- Connects a soft air tube to the open end of a PVC bellows on an exercise glove.
- Datum: a shoulder inside the bellows' holder, square to the bore.
- Ahead of the shoulder: the bellows' neck, 11 mm outside with a 0.47 mm wall, plain for 5.8 mm and gripped by a 10.7 mm bore.
- Behind it: a round recess 12.7 mm across, about 2 mm deep on the axis in the shortest holder.
- Tube: 6.5 mm outside, 4 mm bore, arriving on the axis.
- Air at +150 kPa pushes the part out with 12 N; vacuum of −85 kPa draws it in.
- The soft neck must not collapse or leak where it is gripped.
- 150,000 a year, indoors, on the hand.

The neck is soft and squeezed from outside, so it needs a stiff lining. ABS is stiff enough and bonds to PVC with a solvent-borne adhesive.

A hollow nose 5.5 mm long and 10.06 mm across fills the neck and stops short of the first fold. Its 1.2 mm wall backs the PVC against the bore. The 12 N of pressure loads roughly 140 mm² of glued side, under 0.1 MPa. Under vacuum the 12.6 mm flange comes up against the shoulder; at 1.8 mm thick it ends about flush with the shortest holder.

Behind the flange a 7 mm spigot of 4.6 mm stretches the tube by 15%, with a narrowed end to start it. The air hole is 2.3 mm at its narrowest. The piece is injection moulded along its axis and parted at the flange, so no seam runs along the glued nose.

The model, in build123d:

```python
"""Nipple. Its nose is bonded in the bellows' inlet and backs it against the grip of the base's bore; its flange stops on the shoulder there. The tube goes over the spigot."""

from build123d import *

BOND = 0.05  # glue line
FOLD_WALL = 0.47
NECK_D = 11  # also the folds' roots
SPIGOT_D, SPIGOT_L, AIR_D = 4.6, 7, 2.5
NIPPLE_D, NIPPLE_FLANGE, NIPPLE_NOSE, NIPPLE_WALL = 12.6, 1.8, 5.5, 1.2


def turned(profile, axis=Axis.X):
    """A body of revolution from (place along the axis, diameter) pairs."""
    with BuildPart(mode=Mode.PRIVATE) as body:
        with BuildSketch(Plane.XZ):
            points = [(profile[0][0], 0), *((at, d / 2) for at, d in profile), (profile[-1][0], 0)]
            with BuildLine():
                Polyline(*(points if axis == Axis.X else [p[::-1] for p in points]), close=True)
            make_face()
        revolve(axis=axis)
    return body.part


def nipple_air():
    hollow = NECK_D - 2 * (FOLD_WALL + NIPPLE_WALL)
    return [(-NIPPLE_FLANGE - SPIGOT_L, AIR_D - 0.2), (0, AIR_D), (0, hollow - 0.2), (NIPPLE_NOSE, hollow)]


nose, end = NECK_D - 2 * FOLD_WALL, -NIPPLE_FLANGE - SPIGOT_L
with BuildPart() as nipple:
    add(turned([(end, SPIGOT_D - 0.6), (end + 1, SPIGOT_D - 0.15), (-NIPPLE_FLANGE, SPIGOT_D), (-NIPPLE_FLANGE, NIPPLE_D), (0, NIPPLE_D), (0, nose),
                (NIPPLE_NOSE - 1, nose - 2 * BOND), (NIPPLE_NOSE, nose - 1)]))
    add(turned(nipple_air()), mode=Mode.SUBTRACT)

result = nipple.part
```
